Half of an electric clamp's head, exposed to weld spatter. Datum: arm shaft axis at the seam; x to the nose, y across, z outward, mm.

- Opposite half: meets at z = 0. Arms turn beyond z = 27.
- Steel bearing plate, 20.5 high; corners (x, y, radius): (-56, 16.5, 5), (-37, 16.5, 6), (-16, -23, 16), (13, -23, 14), (23, -7, 6), (53, -7, 6), (53, 58.5, 14), (3, 58.5, 6), (-8, 49, 6), (-56, 49, 5).
- Shaft seal 37 × 4 from z = 22.6; bush 34 below it.
- Moving rod, 25 × 36, along y = 34 to x = -97; nut hub, 34 diameter, x -156 to -135.
- Buffer neck, 20 diameter, x -106.5 to -101.5; grease port, 6, at the nose, x = 56; both at y = 34.
- Fixture: M10 at x -93.5 and -51.5, y 8 and 60; sleeves 12 H7 × 6.
- Motor pack at x = -156: M6 at (y, z) (-15.5, 18.5), (79, 19); dowel 4 at (66, 19).
- Clamp torque 420 N m, rarely 1,750.
- 2,000 a year.

The head needs many inner rooms and a light body, and 2,000 a year pays for a die, so I cast it in A380. Outside walls draft 1° and rooms 2°. Over the main rooms behind the bearing plate the skin is 3.3 to 4 mm, and the metal between the rooms is left as ribs.

The bearing plate carries the heavy forces. Its milled pocket is 0.05 mm wider a side and 0.1 mm deeper than the plate, room for a bed of epoxy that spreads the load over the whole outline.

Seam, rear face, pads, seal seat and pocket are milled, because a casting would not hold them. The M10 holes run through to the seam, with 16 mm of thread below each sleeve seat, since aluminium threads need length.

Five screws join the halves, two M8 at the wide base and three M5 toward the nose. Three heads sit in this half and two threads take screws from the other. Two 5 mm dowels align the half-round seats for buffer and port.

The part in build123d (millimetres):

```python
"""Upper shell."""

import functools
import math
from build123d import *

TAP_DRILL = {3: 2.5, 4: 3.3, 5: 4.2, 6: 5, 8: 6.8, 10: 8.5}
CLEARANCE = {2.5: 2.7, 3: 3.4, 4: 4.5, 5: 5.5, 6: 6.6, 8: 9}
COUNTERBORE = {3: 6, 4: 7.5, 5: 10, 8: 14}
DRILL_POINT = 140
EDGE = 0.3  # broken edges
LEAD_IN = 0.5
ROD_Y = 34  # screw axis from the shaft
JOURNAL_BUSH_D = 34
JOURNAL_BUSH_L = 10
SEAL_D = 37
SIDE_PLATE_OUTLINE = [(-56, 16.5, 5), (-37, 16.5, 6), (-16, -23, 16), (13, -23, 14), (23, -7, 6), (53, -7, 6), (53, 58.5, 14), (3, 58.5, 6), (-8, 49, 6), (-56, 49, 5)]
THRUST_Z = 12.6
SIDE_PLATE_H = 20.5
TRACK_SCREWS = [(19, 52.5), (44, 51)]
TRACK_SEAT_D = 9
BOND_SIDE, BOND_BACK = 0.05, 0.1  # epoxy between plate and shell
SEAT_Z, SEAL_Z = SIDE_PLATE_H + BOND_BACK, THRUST_Z + JOURNAL_BUSH_L
SHELL_BORE = JOURNAL_BUSH_D + 2 * BOND_SIDE
HEAD_REAR, NOSE_X = -156, 56
BASE_H, PAD_H, NOSE_H = 25, 26.5, 23
BASE_EDGE_R, NOSE_EDGE_R = 2, 3.5
DRAFT, CORE_DRAFT, CAST_STOCK, CAST_R = 1, 2, 0.5, 0.6
HEAD_OUTLINE = [  # x, y, corner radius
    (-165, -22.5, 0), (-146, -22.5, 10), (-108, -13.5, 20),
    (-92.5, -13.5, 1.5), (-92, -19.5, 3), (-83, -19.5, 3), (-82, -13.5, 2),  # rib round a dowel
    (-44, -13.5, 2), (-37, -25, 8), (-14, -30.5, 40), (NOSE_X, -30.5, 26), (NOSE_X, 61.5, 17),
    (-22, 61.5, 8), (-27, 79, 4.5), (-37, 79, 4.5), (-42, 73, 2),
    (-79, 73, 2), (-82, 79, 3), (-89, 79, 3), (-93, 70.5, 3), (-107, 68, 10), (-146, 85, 10), (-165, 85, 0),
]
PAD_SIDE_VIEW = [(-110, 21), (-103, 28), (-42, 28), (-40.5, 24.8), (-36, 23), (-32, 18)]  # x, z
MOUNT_X, MOUNT_PITCH_X, MOUNT_PITCH_Y = -72.5, 42, 52
MOUNT_HOLES = [(MOUNT_X + i * MOUNT_PITCH_X / 2, ROD_Y + j * MOUNT_PITCH_Y / 2) for i in (-1, 1) for j in (-1, 1)]
MOUNT_M, MOUNT_THREAD_L = 10, 22
SLEEVE_D, SLEEVE_DEPTH = 12, 6  # 12 H7 for the centring sleeves of the fixture, which locate the clamp and take the shear
RELIEF, RELIEF_W, CROSS_RELIEF_X, CROSS_RELIEF_W = 0.7, 33, -70, 10
FIELD, FIELD_H = (-71, ROD_Y, 42, 22), 0.4  # x, y, length, width
NOSE_FIELD = (26, 31, 28, 26)
PAD_RING, PAD_RING_D, PAD_RING_BORE = (-95, 26), 5, 3
BOSS_D = 48  # under the arm's hub
SHELL_SCREWS = [(-143, 1, 8, 1), (-15, 55, 5, 1), (30, -21, 5, 1), (-143, 67, 8, -1), (-32, -17, 5, -1)]
SCREW_SEAT_Z = 16.5
SHELL_THREAD_L = 15.5
SHELL_DRILL_L = 18.5
SHELL_CORED_L = {5: 16.5, 8: 21.5}  # cored depth of the tapped holes
SHELL_DOWELS, SHELL_DOWEL_D, SHELL_DOWEL_L = [(-87.5, -14.2), (-48.5, 68.3)], 5, 16
SHELL_ROOMS = [
    (21.5, [(-165, 9.5, 0), (-134, 9.5, 7), (-134, -3, 7), (-138, -8, 3), (-138, -16.5, 2), (-103.5, -9, 2), (-103.5, 13, 2), (-107, 16, 2), (-107, 52, 2), (-103.5, 55, 2), (-103.5, 64, 2),
            (-139, 78, 1.6), (-134, 70, 7), (-134, 58.5, 7), (-165, 58.5, 0)]),
    (22.5, [(-101, 16.5, 2), (-53, 16.5, 2), (-53, 51.5, 2), (-101, 51.5, 2)]),
    (22.5, [(-101, -9.5, 2), (-59.5, -9.5, 2), (-59.5, 14, 2), (-85.5, 14, 2), (-85.5, 0, 8), (-101, 0, 2)]),
    (18.5, [(-64, -9, 2), (-46, -9, 2), (-46, 2.5, 1.6), (-51, 0, 4), (-64, 0, 2)]),
    (22.5, [(-85.5, 54, 2), (-59.5, 54, 2), (-59.5, 64, 5), (-54, 69.5, 1.6), (-82, 69.5, 3), (-86, 75, 1.6), (-90, 68, 2), (-85.5, 63, 5)]),
    (17.5, [(-47.5, 51.8, 1.6), (-36, 51.8, 2), (-36, 70, 2), (-41, 69, 2), (-44, 66, 2), (-43.5, 57, 5)]),
    (14, [(-40, 51.8, 2), (-21, 51.8, 2), (-21, 58, 2), (-28.5, 61, 5), (-30, 75.5, 2.5), (-36, 75.5, 2.5), (-40, 70, 3)]),
    (17.5, [(-42.5, -10.5, 2), (-34, -10.5, 2), (-38, 14, 2), (-46, 14, 1.6), (-43.5, 10.5, 4)]),
    (14, [(-9, 45, 2), (8, 45, 2), (8, 57.5, 2), (-9, 57.5, 2)]),
    (17, [(10, -4, 2), (17, -25.5, 2), (23.5, -25.5, 2), (23.5, -14.5, 5), (37, -14.5, 5), (37, -27, 1.8), (52, -12, 12), (52, 2, 2)]),
    (17.5, [(-153, -18.5, 2), (-135, -15.5, 1.6), (-135, -7.5, 1.6), (-147.5, -7.5, 3), (-153, -2.5, 1.6)]),
    (17.5, [(-153, 70, 1.6), (-147.5, 75, 3), (-140, 75, 1.6), (-140, 78.9, 1.6), (-146, 81.5, 3), (-153, 81.5, 2)]),
    *[(14, [(-153.5, y, 1.6), (-149.5, y, 1.6), (-149.5, y + 16, 1.6), (-153.5, y + 16, 1.6)]) for y in (-9.5, 61.5)],
    (14.5, [(-40, 20, 2), (-40, -10.5, 2), (-26.5, -10.5, 5), (-26.5, -23, 1.6), (-12, -25.5, 20), (23.5, -25.5, 2), (23.5, 20, 2)]),
    (SEAT_Z - CAST_STOCK, SIDE_PLATE_OUTLINE),
]
BOLT_BOSS_D = 9.4
POCKET_R = 4.5
BULKHEAD_X0, BULKHEAD_X1, BULKHEAD_W, BULKHEAD_Z = -106.5, -101.5, 36, 15  # seat of the support bush
PORT_D = 6
BUSH_D = 20
ADAPTER_T = 4
NEAR_BOLT = (-15.5, 18.5)
FAR_BOLT = (79, 19)
BOLT_THREAD_L, BOLT_DRILL_L = 11.5, 13.5
PACK_DOWELS, PACK_DOWEL_D, PACK_DOWEL_L = {1: (66, 19), -1: (2, -19)}, 4, 16
PACK_DOWEL_DEPTH = (PACK_DOWEL_L - ADAPTER_T) / 2 + 0.5
UP = (Align.CENTER, Align.CENTER, Align.MIN)
DOWN = (Align.CENTER, Align.CENTER, Align.MAX)


def outline(corners):
    """A face through corners (x, y, radius)."""
    with BuildSketch() as flat:
        Polygon(*[c[:2] for c in corners], align=None)
        for x, y, radius in corners:
            if radius:
                fillet(flat.vertices().sort_by_distance((x, y, 0))[0], radius)
    face = flat.face()
    return face if face.normal_at().Z > 0 else -face


def panel(x, y, length, width, radius):
    return outline([(x + i * length / 2, y + j * width / 2, radius) for i, j in ((-1, -1), (1, -1), (1, 1), (-1, 1))])


def section(*points):
    """Half the section of a turned piece, through (diameter, z)."""
    return Face(Wire.make_polygon([(d / 2, 0, z) for d, z in points]))


def drafted(face, z0, z1, angle, radius=0):
    """A prism that narrows from z0 to z1, where its edges are rounded."""
    with BuildPart() as prism:
        extrude(Pos(0, 0, z0) * face, z1 - z0, dir=(0, 0, 1))
        draft(prism.faces().sort_by(Axis.Z)[1:-1], Plane.XY.offset(z0), angle)
        if radius:
            fillet(prism.faces().sort_by(Axis.Z)[-1].edges(), radius)
    return prism.part


def cone(x, y, d, z0, z1, angle=CORE_DRAFT, tip=CAST_R):
    """A boss or core pin that narrows from z0 to z1, where it is rounded."""
    high = abs(z1 - z0)
    base = Plane((x, y, z0), z_dir=(0, 0, z1 - z0))
    solid = Solid.make_cone(d / 2, d / 2 - high * math.tan(math.radians(angle)), high, base)
    return solid.fillet(tip, solid.edges().filter_by(GeomType.CIRCLE).sort_by(SortBy.RADIUS)[:1]) if tip else solid


class Drilled(BasePartObject):
    """A hole down from each location, in steps (diameter, depth), ending in the drill's point."""

    def __init__(self, *steps, sink=0, point=True):
        points, top = [(0, 0)], 0
        for d, depth in steps:
            points += [(sink, 0), (d, (d - sink) / 2)] if sink and not top else [(d, -top)]
            points.append((d, -depth))
            top = depth
        points.append((0, -top - point * d / 2 / math.tan(math.radians(DRILL_POINT / 2))))
        super().__init__(Solid.revolve(section(*points), 360, Axis.Z), mode=Mode.SUBTRACT)


def facing(origin, normal):
    return Plane(origin, z_dir=normal).location


def head_zone(edge_r, height, side_view):
    """The head's outline at one thickness, kept where the side view (x, z) says."""
    ends = [(side_view[-1][0], -CAST_STOCK), (side_view[0][0], -CAST_STOCK)]
    keep = Solid.extrude(Face(Wire.make_polygon([(x, -50, z) for x, z in side_view + ends])), (0, 150, 0))
    return drafted(outline(HEAD_OUTLINE), -CAST_STOCK, height, DRAFT, edge_r) & keep


@functools.cache
def shell_skin(side):
    """The outside of a shell as cast, with its stock; side 1 is the upper one, -1 the lower before it is mirrored."""
    top, above = PAD_H + CAST_STOCK, PAD_H + 2
    with BuildPart() as skin:
        add(head_zone(BASE_EDGE_R, top, PAD_SIDE_VIEW))
        with BuildSketch(Plane.XY.offset(PAD_H - RELIEF)):  # the relief between the four mounting pads
            with Locations((MOUNT_X, ROD_Y)):
                Rectangle(2 * MOUNT_PITCH_X, RELIEF_W)
            with Locations((CROSS_RELIEF_X, ROD_Y)):
                Rectangle(CROSS_RELIEF_W, 3 * MOUNT_PITCH_Y)
        extrude(amount=3, mode=Mode.SUBTRACT)
        extrude(Pos(0, 0, PAD_H - RELIEF) * panel(*FIELD, 2), FIELD_H)
        with BuildSketch(Plane.XY.offset(PAD_H - RELIEF)):
            with Locations(PAD_RING):
                Circle(PAD_RING_D / 2)
                Circle(PAD_RING_BORE / 2, mode=Mode.SUBTRACT)
        extrude(amount=FIELD_H)
        add(head_zone(BASE_EDGE_R, BASE_H, [(HEAD_REAR - 4, above), (MOUNT_HOLES[0][0] - 5, above)]))
        add(head_zone(NOSE_EDGE_R, NOSE_H, [(MOUNT_HOLES[-1][0], above), (NOSE_X + 4, above)]))
        split(bisect_by=Plane((HEAD_REAR - 2 * CAST_STOCK, 0, 0), z_dir=(1, 0, -math.tan(math.radians(DRAFT)))))
        add(cone(0, 0, BOSS_D, NOSE_H - 1, top, 10, 0))
        fillet([edge for edge in skin.edges().filter_by(GeomType.CIRCLE) if (edge.arc_center - Vector(0, 0, NOSE_H)).length < 0.01], 1)
        extrude(Pos(0, 0, NOSE_H) * panel(*NOSE_FIELD, 2), FIELD_H)
        for x, y, m, head in SHELL_SCREWS:
            if head == side:
                add(cone(x, y, COUNTERBORE[m] - CAST_STOCK, top, SCREW_SEAT_Z + CAST_STOCK), mode=Mode.SUBTRACT)
    return skin.part


@functools.cache
def shell_core(side):
    """The rooms and cored holes of a shell."""
    low, above = -CAST_STOCK - 1, PAD_H + 2
    with BuildPart() as core:
        for floor, corners in SHELL_ROOMS:
            add(drafted(outline(corners), low, floor, CORE_DRAFT, CAST_R))
        for y, z in (NEAR_BOLT, FAR_BOLT):
            with Locations(facing((HEAD_REAR + BOLT_THREAD_L + 1, y, z), (-1, 0, 0))):
                Sphere(BOLT_BOSS_D / 2, arc_size2=0, align=DOWN, mode=Mode.SUBTRACT)
                Cylinder(BOLT_BOSS_D / 2, BOLT_THREAD_L, align=UP, mode=Mode.SUBTRACT)
        add(cone(0, 0, JOURNAL_BUSH_D - CAST_STOCK, SEAT_Z - 2, above, 1.5))
        for x, y in MOUNT_HOLES:
            add(cone(x, y, TAP_DRILL[MOUNT_M] - CAST_STOCK, low, above, 1.5))
        for x, y, m, head in SHELL_SCREWS:
            add(cone(x, y, TAP_DRILL[m] - CAST_STOCK, low, SCREW_SEAT_Z - 3 if head == side else SHELL_CORED_L[m]))
        for x, y in SHELL_DOWELS:
            add(cone(x, y, SHELL_DOWEL_D - CAST_STOCK, low, SHELL_DRILL_L))
    return core.part


def shell_pockets():
    """The milled pockets of a shell: outline and depth from the seam."""
    reach = 3 * POCKET_R
    with BuildSketch() as seat:
        add(outline(SIDE_PLATE_OUTLINE))
        offset(amount=BOND_SIDE)
    return {
        "side plate": (seat.face(), SEAT_Z),
        "bead": (panel(BULKHEAD_X0 - reach / 2, ROD_Y, reach, BULKHEAD_W, POCKET_R), BULKHEAD_Z),
        "flange": (panel(BULKHEAD_X1 + reach / 2, ROD_Y, reach, BULKHEAD_W - 2, POCKET_R), BULKHEAD_Z),
    }


side = 1

with BuildPart() as half:
    add(shell_skin(side))
    add(shell_core(side), mode=Mode.SUBTRACT)
    split(bisect_by=Plane.XY)
    split(bisect_by=Plane.XY.offset(PAD_H), keep=Keep.BOTTOM)
    split(bisect_by=Plane.YZ.offset(HEAD_REAR))
    with Locations((0, 0, PAD_H)):  # seat of the seal, and a bore that clears the bush
        Drilled((SEAL_D, PAD_H - SEAL_Z), (SHELL_BORE, PAD_H), sink=SEAL_D + 2 * LEAD_IN, point=False)
    for face, depth in shell_pockets().values():
        extrude(face, depth, dir=(0, 0, 1), mode=Mode.SUBTRACT)
    for x, d in (((BULKHEAD_X0 + BULKHEAD_X1) / 2, BUSH_D), (NOSE_X, PORT_D)):  # half round seats
        with Locations((x, ROD_Y, 0)):
            Cylinder(d / 2, 16, rotation=(0, 90, 0), mode=Mode.SUBTRACT)
    with Locations(*[(x, y, PAD_H) for x, y in MOUNT_HOLES]):  # side mount, M10
        Drilled((SLEEVE_D, SLEEVE_DEPTH), (MOUNT_M, MOUNT_THREAD_L), (TAP_DRILL[MOUNT_M], PAD_H), sink=SLEEVE_D + 2 * EDGE)
    if side < 0:
        with Locations(*[(x, y, PAD_H) for x, y in TRACK_SCREWS]):
            Drilled((TRACK_SEAT_D, PAD_H - SEAT_Z), point=False)
    for x, y, m, head in SHELL_SCREWS:
        if head == side:
            with Locations((x, y, PAD_H)):
                Drilled((COUNTERBORE[m], PAD_H - SCREW_SEAT_Z), (CLEARANCE[m], PAD_H))
        else:
            with Locations(facing((x, y, 0), (0, 0, -1))):
                Drilled((m, SHELL_THREAD_L), (TAP_DRILL[m], SHELL_DRILL_L))
    with Locations(*[facing((x, y, 0), (0, 0, -1)) for x, y in SHELL_DOWELS]):
        Drilled((SHELL_DOWEL_D, SHELL_DOWEL_L / 2 + 0.5), (SHELL_DOWEL_D - 0.2, SHELL_DOWEL_L / 2 + 1.5), sink=SHELL_DOWEL_D + 2 * EDGE)
    with Locations(*[facing((HEAD_REAR, y, z), (-1, 0, 0)) for y, z in (NEAR_BOLT, FAR_BOLT)]):
        Drilled((6, BOLT_THREAD_L), (TAP_DRILL[6], BOLT_DRILL_L))
    y, z = PACK_DOWELS[side]
    with Locations(facing((HEAD_REAR, y, abs(z)), (-1, 0, 0))):
        Drilled((PACK_DOWEL_D, PACK_DOWEL_DEPTH), (PACK_DOWEL_D - 0.2, PACK_DOWEL_DEPTH + 0.7))
    if side < 0:
        mirror(about=Plane.XY, mode=Mode.REPLACE)

result = half.part
```
